Glue at up to 7 bar passes through this housing at the lower end of a dispensing valve. Datum: the needle's axis, z 0 at the underside of the air body above.

The air body is 19 square, with a 10 mm recess 2.2 deep for centring, and M2.5 threads at (6, -6) and (-6, 6). The 3 mm needle runs through. Around it go a 3 x 2 O-ring against the glue and, on top, a washer 7.9 x 1.5 that must be shut in with 0.1 of play. From below comes the valve seat: M6 thread with its top at z -8, a 6.17 pilot with a 4.5 x 1 O-ring above it, and a flange that stops at z -16. The glue elbow is M5, on the left at z -8. It gets taken apart for cleaning. 200 a year.

The needle's guide is in the body above and its seat comes from below, so this piece must keep the two in line. A 9.97 mm spigot, 2 mm high, centres it in the body, and a 6.2 mm bore, 3 mm deep, centres the seat's pilot; each has 0.03 mm of play. The thread only pulls.

It is milled from 303 bar, 19 mm square to match the body, with stainless for the glue and solvent. The washer lies on a shoulder 1.4 mm down in the spigot. With 0.2 mm above the spigot that makes 1.6 mm of room for 1.5 mm of washer. Below it a 6.4 mm gland squeezes the 2 mm ring to 1.7, or 15 %.

The inlet is drilled through to the middle, and its upper half opens above the seat. Two screws on a diagonal have sunk heads. Glue at 7 bar pushes on the gland's ring with only 18 N.

The model, in FreeCAD:

```python
"""Valve chamber. Glue comes in from the left, between the gland above and the seat below. Its spigot enters the body, and its lower bore takes the seat's pilot."""

import FreeCAD as App
import Part
from FreeCAD import Vector

PITCH = {2.5: 0.45, 3: 0.5, 4: 0.7, 5: 0.8, 6: 1, 8: 1.25}
TAP_DRILL = {2.5: 2.05, 3: 2.5, 4: 3.3, 5: 4.2, 6: 5, 8: 6.8}
CLEARANCE = {2.5: 2.9, 3: 3.4, 4: 4.5, 5: 5.5, 6: 6.6, 8: 9}
COUNTERBORE = {2.5: 5.1, 3: 6.2, 4: 7.8, 5: 9.5}
LEAD_IN = 0.5
VALVE_W = 19
CHAMBER_H = 16
VALVE_TIE = 6
GLUE_PORT_Z = -8
VALVE_SPIGOT = (10, 2)
PILOT_PLAY = 0.03
SEAT_TAP = 9.5
SEAT_PILOT = (6.2, 3)
GLAND = (6.4, 2.6)
GLAND_LEAD_IN = 0.3
NEEDLE_WAY = 3.3
WASHER_SEAT = (8, 1.4)                                                              # its shoulder carries the gland washer against the air
GLAND_TOP = VALVE_SPIGOT[1] - WASHER_SEAT[1]
UP = Vector(0, 0, 1)
DOWN = Vector(0, 0, -1)
LEFT = Vector(-1, 0, 0)


def sink(shape, places, way, profile):
    """Cuts a hole at each place, in a face that looks this way; profile: its (diameter, depth) from the mouth down."""
    into = way * -1
    for place in places:
        for (d1, start), (d2, end) in zip(profile, profile[1:]):
            if end == start:
                continue
            point = place + into * start
            if d1 == d2:
                tool = Part.makeCylinder(d1 / 2, end - start, point, into)
            else:
                tool = Part.makeCone(d1 / 2, d2 / 2, end - start, point, into)
            shape = shape.cut(tool)
    return shape


def drill(shape, places, way, diameter, depth):
    return sink(shape, places, way, [(diameter, 0), (diameter, depth)])


def counterbore(shape, places, way, size, depth):
    """A clearance hole whose cap head lies 0.5 under the face."""
    return sink(shape, places, way, [(COUNTERBORE[size], 0), (COUNTERBORE[size], size + 0.5), (CLEARANCE[size], size + 0.5), (CLEARANCE[size], depth)])


def bore(shape, places, way, diameter, depth):
    """A reamed or bored H7 seat with its lead-in."""
    return sink(shape, places, way, [(diameter + 2 * LEAD_IN, 0), (diameter, LEAD_IN), (diameter, depth)])


VALVE_TIES = [(VALVE_TIE, -VALVE_TIE), (-VALVE_TIE, VALVE_TIE)]

half, (spigot, top), room = VALVE_W / 2, VALVE_SPIGOT, SEAT_TAP + 2 * PITCH[6]
bottom = Vector(0, 0, -CHAMBER_H)

chamber = Part.makeBox(VALVE_W, VALVE_W, CHAMBER_H, Vector(-half, -half, -CHAMBER_H))
chamber = chamber.makeFillet(1, [e for e in chamber.Edges if abs(e.CenterOfMass.z + CHAMBER_H / 2) < 1e-6])
chamber = chamber.fuse(Part.makeCylinder((spigot - PILOT_PLAY) / 2, top)).removeSplitter()
chamber = sink(chamber, [bottom], DOWN, [(6, 0), (6, SEAT_TAP), (TAP_DRILL[6], SEAT_TAP), (TAP_DRILL[6], room), (NEEDLE_WAY, room), (NEEDLE_WAY, CHAMBER_H)])
chamber = bore(chamber, [bottom], DOWN, *SEAT_PILOT)
chamber = drill(chamber, [Vector(0, 0, top)], UP, *WASHER_SEAT)
chamber = sink(chamber, [Vector(0, 0, GLAND_TOP)], UP, [(GLAND[0] + 2 * GLAND_LEAD_IN, 0), (GLAND[0], GLAND_LEAD_IN), GLAND])
chamber = sink(chamber, [Vector(-half, 0, GLUE_PORT_Z)], LEFT, [(5, 0), (5, 4.5), (TAP_DRILL[5], 4.5), (TAP_DRILL[5], half)])
chamber = counterbore(chamber, [Vector(x, y, -CHAMBER_H) for x, y in VALVE_TIES], DOWN, 2.5, CHAMBER_H)

result = chamber.removeSplitter()
Part.show(result)
```
